- Job: fill the gap between a column's base plate and the floor plate below it, once the column has been levelled on screws, and carry the load there.
- The gap is about 2 mm and differs a little from bolt to bolt.
- Datum: the axis of an M20 bolt already in place. The base plate's edge is 30 mm outward from it, and the piece goes in from that side.
- Windows in the floor plate leave solid steel at least 40 mm to either side of the bolt.
- Load: the bolt's preload, about 125 kN.
- Indoors, on a concrete floor.
- 480 a year, in sets of twelve.

The bolt is already there, so the piece must slide in round it. It is a flat fork, 60 x 100 mm, with a 22 mm slot open at its leading end. The slot's closed end stops on the bolt, and the outer edge then lies 29 mm out, 1 mm inside the base plate's edge.

At 60 mm wide it stays on solid steel, 10 mm short of the windows. After the slot about 4,250 mm2 is left, so 125 kN presses it with 29 MPa. Mild steel S235 carries that easily.

It is laser-cut from 2 mm sheet and blackened, since a paint film would creep under the bolt's clamp. The same outline in thinner or thicker sheet suits gaps that differ. The corners are rounded to 5 mm for the fitter's hands.

CAD program (build123d, mm):

```python
"""Base shim. The jacks only set the column level; then a shim, picked to fill the gap, slides in round each bolt and carries the load."""

from build123d import *

CLEAR = {5: 5.5, 6: 6.6, 8: 9, 10: 11, 12: 14, 16: 17.5, 20: 22}
BASE_W = 380
BASE_PITCH = 320
SHIM_W, SHIM_L, SHIM_T = 60, 100, 2

with BuildPart() as shim:
    with BuildSketch():
        with Locations((0, (BASE_W - BASE_PITCH - SHIM_L) / 2)):
            RectangleRounded(SHIM_W, SHIM_L, 5)
        with Locations((0, -SHIM_L / 2)):
            SlotCenterToCenter(SHIM_L, CLEAR[20], rotation=90, mode=Mode.SUBTRACT)
    extrude(amount=SHIM_T)

result = shim.part
```
